A plate with the rear connectors of a server power supply must slide freely on the supply's rear wall without coming off. Four of these hold it, which makes 240,000 a year.

- Plate: 2 mm steel, with openings 8 mm square and 2.5 mm corner radii. It has to travel 1.5 mm each way from centre.
- Wall: 1 mm steel with an M3 thread 2.1 mm deep, collar included. There is 3 mm of free room behind the collar.
- Load: when the module is pulled out, the connectors drag on the plate with up to 150 N in all, and one screw may briefly take all of it.
- It is driven from outside and must tighten fully without clamping the plate.
- Dry indoor air; it must not rust.

To tighten on the wall and still leave the plate loose, the screw needs a shoulder. It is 5 mm in diameter, which gives (8 - 5) / 2 = 1.5 mm of travel each way, and 2.4 mm long, 0.4 mm more than the plate's thickness.

The head is 10.5 mm wide. With the plate centred it overlaps the opening by 1.25 mm a side. At the end of travel the near side has 2.75 mm, so the plate can't slip off.

The M3 thread is 4 mm long and passes right through the collar, using all 2.1 mm. If one screw takes the full 150 N along its axis, its core of about 5 mm² sees 30 MPa. At the end of travel the plate may pull on one side of the head only, at worst at the rim, 5.25 mm off the axis. The shoulder then pries on its opposite edge, 2.5 mm off the axis, and the thread takes 150 × (5.25 + 2.5) / 2.5 = 465 N, or 93 MPa. C10C yields above 200 MPa, so it holds.

At 240,000 a year it is cold headed in C10C steel, with the thread rolled, then zinc plated against rust. A 2.5 mm hexagon socket keeps the 2.2 mm head low and is formed in the same heading.

The model, in FreeCAD:

```python
"""Float screw."""

import math

import FreeCAD as App
import Part
from FreeCAD import Vector

PLUG_T = 2
SHOULDER_D, SHOULDER_L, SHOULDER_HEAD = 5, PLUG_T + 0.4, 10.5

tip = Part.makeCone(1.2, 1.5, 0.3, Vector(0, 0, -4))
shank = Part.makeCylinder(1.5, 3.7, Vector(0, 0, -3.7))
shoulder = Part.makeCylinder(SHOULDER_D / 2, SHOULDER_L)
head = Part.makeCylinder(SHOULDER_HEAD / 2, 2.2, Vector(0, 0, SHOULDER_L))
top_edges = [e for e in head.Edges if e.CenterOfMass.z > SHOULDER_L + 2.2 - 0.001]
head = head.makeFillet(1, top_edges)
screw = tip.multiFuse([shank, shoulder, head])

socket_r = 1.25 / math.cos(math.pi / 6)
corners = [
    Vector(socket_r * math.cos(i * math.pi / 3), socket_r * math.sin(i * math.pi / 3), SHOULDER_L + 2.2)
    for i in range(6)
]
socket = Part.Face(Part.makePolygon(corners + corners[:1])).extrude(Vector(0, 0, -1.6))
screw = screw.cut(socket).removeSplitter()

result = screw
Part.show(result)
```
